- Carries the drive of a telescopic mast, inside its middle tube. Datum: tube axis, lower face of the part; x toward the motor.
- Tube: seat bored to 126 mm, four 3.4 mm holes at height 12, at 45 degrees to x.
- Lifting screw on x = −12: 25 mm journal with two pressed-on bearings, 37 × 7 mm, their outer faces at heights 0 and 24.
- Gear motor on x = 33, 42 mm across, shaft down: pilot 25 mm, four M4 on a 32 mm circle, shaft 22 mm long. Its pinion lies from 3 to 22 mm below the datum.
- A 12.7 mm cable tube rises at (4, 46). An M12 × 1.5 gland enters from below at (4, −41).
- A nut comes down to 5 mm above the upper bearing.
- Loads: about 40 N of thrust; tooth force 53 N, double at peak.
- 120 a year.

One piece has to hold both shafts, because the 45 mm between them sets the gears' mesh. I turn a 6061 slug to 125.75 mm and 24 mm high, then mill all seats in it.

The bearings are pressed on the screw, so their seats are a slip fit of 37.02 mm, 7 mm deep at each end. The 10 mm web between them, bored to 33 mm, takes the thrust.

The motor stands in a 44 mm pocket on a 5 mm floor. A thin floor matters: it lets the 22 mm shaft reach 14 mm into the pinion. About 4.5 mm of metal remains between pocket and upper bearing seat.

The cable tube sits in a blind seat of 12.8 mm, 20 mm deep, on a ledge with a 9.5 mm hole for the cable. Four radial M3 threads take the tube's screws.

The model, in build123d:

```python
"""Middle plug."""

import math
from typing import NamedTuple
from build123d import *

UP = (0, 0, 1)
DOWN = (0, 0, -1)
PITCH = {3: 0.5, 4: 0.7, 5: 0.8, 6: 1.0, 8: 1.25, 12: 1.5}  # ISO 261; M12 is fine, for cable glands
CLEAR = {3: 3.4, 4: 4.5, 5: 5.5, 6: 6.6, 8: 9.0}  # ISO 273, medium
EDGE = 0.5  # lead-in on turned edges
SLIP = 0.02


def polar(r, degrees):
    return r * math.cos(math.radians(degrees)), r * math.sin(math.radians(degrees))


def at_z(spots, z):
    return [(x, y, z) for x, y in spots]


OUTER_D, MIDDLE_D, INNER_D, TUBE_WALL = 142, 130, 118, 2.5
INNER_WALL = 3
SEAT_STOCK = 0.5
SEAT_PLAY = 0.25
RADIAL = (45, 135, 225, 315)
PLUG_H = 24
MIDDLE_PLUG_Z = 57
HEAD_COIL, MOTOR_COIL = (4, 46), (4, -41)  # ways of the two coiled cables
CABLE_TUBE_D = 12.7
CABLE_TUBE_WALL = 1.6
CABLE_TUBE_Z = (MIDDLE_PLUG_Z + 4, 545)
LIFT_MODULE = 1.5
PINION_TEETH = 20
GEAR_TEETH = 40
SCREW_X = -12
MOTOR_X = SCREW_X + LIFT_MODULE * (PINION_TEETH + GEAR_TEETH) / 2
MOTOR_FLOOR, MOTOR_POCKET = 5, 44
MOTOR_SCREWS = [(MOTOR_X + x, y) for x, y in (polar(16, a) for a in RADIAL)]  # gear motor 42: M4 on a circle of 32
BEARING_W = 7


class Drilling(NamedTuple):
    """A drilled hole: where it starts, its way, size and depth, its thread and its countersink, and whether it is reamed."""
    at: tuple
    along: tuple
    d: float
    depth: float
    tap: float = 0
    tap_depth: float = 0
    sink: float = 0
    through: bool = False
    reamed: bool = False


def tapped(m, spots, along, depth, through=False):
    return [Drilling(p, along, round(m - PITCH[m] + 0.01, 1), depth + (0 if through else 3 * PITCH[m]), m, depth, 0, through) for p in spots]


def plain(d, spots, along, depth, sink=0, through=True):
    return [Drilling(p, along, d, depth, sink=sink, through=through) for p in spots]


def all_round(make, size, d, z, depth, angles=RADIAL, **words):
    """Radial holes into a round piece of diameter d."""
    return [h for a in angles for h in make(size, [(*polar(d / 2, a), z)], (*polar(-1, a), 0), depth, **words)]


def facing(point, way, x_way=None):
    """A place at the point whose z axis looks the given way."""
    return Location(Plane(point, x_dir=x_way, z_dir=way))


def drill(holes):
    """Takes the holes out of the piece that is being built."""
    cutters = []
    for h in holes:
        before, after = 0.3 * bool(h.through or h.tap or h.sink), 0.6 * h.through
        wall = [(h.d / 2, h.depth + after)]
        if h.tap:
            wall = ([] if h.through else wall + [(h.d / 2, h.tap_depth)]) + [(h.tap / 2, h.tap_depth + after)]
        mouth = [(h.d / 2, (h.sink - h.d) / 2), (h.sink / 2 + before, -before)] if h.sink else [(wall[-1][0], -before)]
        section = Face(Wire.make_polygon([(r, 0, z) for r, z in [(0, -before), (0, wall[0][1]), *wall, *mouth]]))
        cutters.append(facing(h.at, h.along) * Solid.revolve(section, 360, Axis.Z))
    if cutters:
        add(cutters, mode=Mode.SUBTRACT)


class Turned(NamedTuple):
    """A round piece along z. Outside and bore are rows of (diameter, from, to); larger chamfers may follow, at to and at from."""
    outside: list
    bore: list = []
    grooves: list = []


def contour(rows, inner=False):
    """The points (radius, z) of such rows, with a chamfer on each edge that stands out."""
    points, way = [], -1 if inner else 1
    for k, (d, z0, z1, *big) in enumerate(rows):
        c1, c0, *_ = *big, EDGE, EDGE
        for z, size, inward, other in ((z0, c0, 1, k - 1), (z1, c1, -1, k + 1)):
            step = way * (d - rows[other][0]) / 2 if 0 <= other < len(rows) else 9
            c = min(size, step)
            corner = [(d / 2 - way * c, z), (d / 2, z + inward * c)][::inward] if c > 0 else [(d / 2, z)]
            points += [p for p in corner if not points or math.dist(p, points[-1]) > 1e-6]
    return points


def half_section(shape):
    """The half section of a Turned, for revolve about z."""
    outside = contour(shape.outside)
    inside = contour(shape.bore, True) if shape.bore else [(0, outside[0][1]), (0, outside[-1][1])]
    with BuildSketch(Plane.XZ) as half:
        Polygon(*outside, *inside[::-1], align=None)
        for d, z0, z1 in shape.grooves:
            with Locations((d / 2, z0)):
                Rectangle(5, z1 - z0, align=(Align.MIN, Align.MIN), mode=Mode.SUBTRACT)
    return half.sketch


OUTER_BORE, MIDDLE_BORE, INNER_BORE = OUTER_D - 2 * TUBE_WALL, MIDDLE_D - 2 * TUBE_WALL, INNER_D - 2 * INNER_WALL
OUTER_SEAT, MIDDLE_SEAT, INNER_SEAT = (d + 2 * SEAT_STOCK for d in (OUTER_BORE, MIDDLE_BORE, INNER_BORE))
LIFT_BEARING_D = 37
PLUG_THREAD = 9
MIDDLE_PLUG = Turned([(MIDDLE_SEAT - SEAT_PLAY, 0, PLUG_H)])
MIDDLE_PLUG_BORE, MOTOR_PILOT, LIFT_SEAT = 33, 25.1, LIFT_BEARING_D + SLIP
MIDDLE_PLUG_HOLES = plain(CLEAR[4], at_z(MOTOR_SCREWS, MOTOR_FLOOR), DOWN, MOTOR_FLOOR)
MIDDLE_PLUG_RADIAL = all_round(tapped, 3, MIDDLE_SEAT, PLUG_H / 2, PLUG_THREAD)
MIDDLE_PLUG_GLAND = tapped(12, at_z([MOTOR_COIL], 0), UP, PLUG_H, True)
CABLE_TUBE_SEAT, CABLE_TUBE_BORE, CABLE_TUBE_DEPTH = CABLE_TUBE_D + 0.1, CABLE_TUBE_D - 2 * CABLE_TUBE_WALL, MIDDLE_PLUG_Z + PLUG_H - CABLE_TUBE_Z[0]

with BuildPart() as plug:
    revolve(half_section(MIDDLE_PLUG), Axis.Z)
    drill(plain(MIDDLE_PLUG_BORE, [(SCREW_X, 0, 0)], UP, PLUG_H) + plain(CABLE_TUBE_BORE, at_z([HEAD_COIL], 0), UP, PLUG_H))
    drill(plain(CABLE_TUBE_SEAT, at_z([HEAD_COIL], PLUG_H), DOWN, CABLE_TUBE_DEPTH, CABLE_TUBE_SEAT + 2 * EDGE, False))
    for z, way in ((0, UP), (PLUG_H, DOWN)):  # bearing seats
        drill(plain(LIFT_SEAT, [(SCREW_X, 0, z)], way, BEARING_W, LIFT_BEARING_D + 2 * EDGE, False))
    drill(plain(MOTOR_POCKET, [(MOTOR_X, 0, MOTOR_FLOOR)], UP, PLUG_H, through=False) + plain(MOTOR_PILOT, [(MOTOR_X, 0, 0)], UP, MOTOR_FLOOR))
    drill(MIDDLE_PLUG_HOLES + MIDDLE_PLUG_RADIAL + MIDDLE_PLUG_GLAND)

result = plug.part
```
